At one foot of a folding armchair the swinging bar lies well inside the leg that it turns on. Fill that gap round the 6 mm pivot bolt, so that the bar's foot can't tilt.

From the bar's outer face to the face of the leg's nylon washer is 26.4 mm. The washer is 18 across, and your piece turns against it. The bar is beech, 40 wide; round the bolt hole its outer face has a socket 18 across and 10 deep, and your piece is fixed there for good. Count on 400 N sideways at the leg's end. Stay within the bar's width. The chair sees damp and dry seasons, and the yearly number is 10,000.

The piece acts as a short cantilever standing in the bar, so its root matters most. There, 400 N × 26.4 mm is 10.6 Nm. A spigot 17.9 across with a 6.3 hole has 554 mm³, so the stress is 19 MPa. Beech takes that along the grain, so the grain runs along the axis.

Beech also glues well to the beech bar. The spigot is 0.1 under the socket's diameter for the glue, and 9 long, so 1 mm is left below it and the shoulder seats on the bar's face.

The body is 26 across and 26.4 long. That is wider than the washer, gives the shoulder a 4 mm rim round the socket, and stays inside the bar's 40 mm. The 6.3 hole lets the bolt turn freely.

It is turned, drilled and parted off from round stock, then oiled with the glue faces bare.

CAD program (CadQuery, mm):

```python
"""Long spacer."""

import cadquery as cq

PIVOT_HOLE = 6.3
PLAY = 0.2  # on each face of a link
SPAN = 360  # clear between front and rear leg
BAR_T = 20
SPACER_D, SPIGOT_L = 26, 9  # bobbins glued into the bars' feet, which fill the room that the links take higher up
FIT = 0.1  # taken off the spigot's diameter
LINK_T = 4  # steel links, which join the bars to the legs higher up
PIVOT_WASHER_D = 18
PIVOT_WASHER_T = 1.6
SEAT_DEPTH = 0.6  # each nylon washer sticks in a seat of its own diameter
PROUD = PIVOT_WASHER_T - SEAT_DEPTH
GAP = PROUD + PLAY
LINK_Y = SPAN / 2 - GAP
OUTER_Y = LINK_Y - LINK_T - GAP
CRANK = BAR_T + PROUD
INNER_Y = OUTER_Y - CRANK
SPIGOT_D = PIVOT_WASHER_D - FIT  # the spacers' sockets are as wide as the washers' seats
bar_y = INNER_Y

bobbin = (
    cq.Workplane("XY")
    .circle(SPACER_D / 2)
    .extrude(SPAN / 2 - PROUD - bar_y)
    .faces("<Z")
    .workplane()
    .circle(SPIGOT_D / 2)
    .extrude(SPIGOT_L)
    .faces("<Z")
    .workplane()
    .hole(PIVOT_HOLE)
)

result = bobbin
```
